An energy chain, 90 mm wide and 38 mm high, feeds a router's moving gantry and needs something to lie on beside the bed. Datum: the chain's centreline, the line of its two anchor screws, and the top of the supports. The anchor takes M5 screws at ±30 mm. Three steel arms come from the bed and end 7 mm short of the centreline. Their M5 threads are 22 mm toward the bed, at 152 mm in front of the anchor and at 338 and 828 mm behind it. Cables arrive from the bed's side, 13 to 71 mm in front of the anchor and 23 to 51 mm up. The chain rolls out up to 1.4 m behind the anchor, and can carry itself over the last half metre. Expect chips and kicks; 300 a year.

The chain needs a floor and two edges, so the tray is a folded channel of 2 mm DC01, laser-cut and powder coated. It is 104 mm wide outside, which leaves 5 mm on each side of the chain, and 1160 mm long. It ends 930 mm behind the anchor, about 100 mm past the last arm. Beyond that the chain hangs free, as it can.

The arms hold only the bed-side half of the floor. The walls, 26 mm high along most of the length, stiffen the rest. At the front they rise to 88 mm and stop about 4 mm short of a folded end wall, so both corners stay open.

On the bed's side the wall drops to 14 mm for 90 mm of length, so that the cables cross it with 9 mm to spare. The floor also has three slots of 100 x 22 mm, and the end wall a 56 mm hole.

The part in OpenSCAD (millimetres):

```openscad
// Y tray. The origin is the middle of its front end, on the underside.

$fn = 96;
eps = 0.01;

CLEAR_5 = 5.5;
THICK = 2;
BUNDLE_HOLE = 56;
CHAIN_END = 44;
CHAIN_SCREW = [-30, 30];
Y_CHAIN_START = 1725;
TRAY_W = 104;
TRAY_Y = 1462;
TRAY_L = 1160;
TRAY_LOW = 26;
TRAY_HIGH = 88;
TRAY_OUTER = [[165, TRAY_HIGH], [200, TRAY_LOW], [TRAY_L, TRAY_LOW]];
TRAY_INNER = [[125, TRAY_HIGH], [145, 14], [235, 14], [250, TRAY_LOW], [TRAY_L, TRAY_LOW]];
TRAY_SLOT_YS = [480, 660, 830];
TRAY_SLOT = [100, 22];
TRAY_ARM_YS = [1540, 2030, 2520];
TRAY_SCREW_X = 22;

half = TRAY_W / 2;
gap = 2 * THICK + 1;
inner = half - gap;

// A rectangle with its corner at the origin rounded.
module rounded(w, h, r) {
    hull() {
        translate([r, r]) circle(r);
        translate([r, 0]) square([w - r, h]);
        translate([0, r]) square([w, h - r]);
    }
}

// Section of a sheet folded up at the origin; the bend's inside radius is the sheet's thickness.
module folded(w, h) {
    difference() {
        rounded(w, h, 2 * THICK);
        translate([THICK, THICK]) rounded(w, h, THICK);
    }
}

// Left half of the tray, its blank trimmed to the wall's outline.
module side(wall) {
    intersection() {
        translate([-half, TRAY_L, 0])
            rotate([90, 0, 0])
                linear_extrude(TRAY_L)
                    folded(half + eps, TRAY_HIGH);
        rotate([90, 0, 90])
            linear_extrude(2 * TRAY_W, center = true)
                polygon(concat([[gap, -1], [gap, TRAY_HIGH]], wall, [[TRAY_L, -1]]));
    }
}

module front() {
    rotate([90, 0, 90])
        linear_extrude(2 * inner, center = true)
            folded(TRAY_LOW, TRAY_HIGH);
}

module bore(d) {
    translate([0, 0, -eps]) cylinder(d = d, h = THICK + 2 * eps);
}

module slot(length, width) {
    hull()
        for (s = [-1, 1])
            translate([0, s * (length - width) / 2, 0]) bore(width);
}

difference() {
    union() {
        side(TRAY_OUTER);
        mirror([1, 0, 0]) side(TRAY_INNER);
        front();
    }
    translate([0, 0, TRAY_HIGH / 2 + 4]) rotate([-90, 0, 0]) bore(BUNDLE_HOLE);
    for (y = TRAY_SLOT_YS)
        translate([0, y, 0]) slot(TRAY_SLOT[0], TRAY_SLOT[1]);
    for (y = TRAY_ARM_YS)
        translate([TRAY_SCREW_X, y - TRAY_Y, 0]) bore(CLEAR_5);
    for (x = CHAIN_SCREW)
        translate([x, Y_CHAIN_START - CHAIN_END * 0.75 - TRAY_Y, 0]) bore(CLEAR_5);
}
```
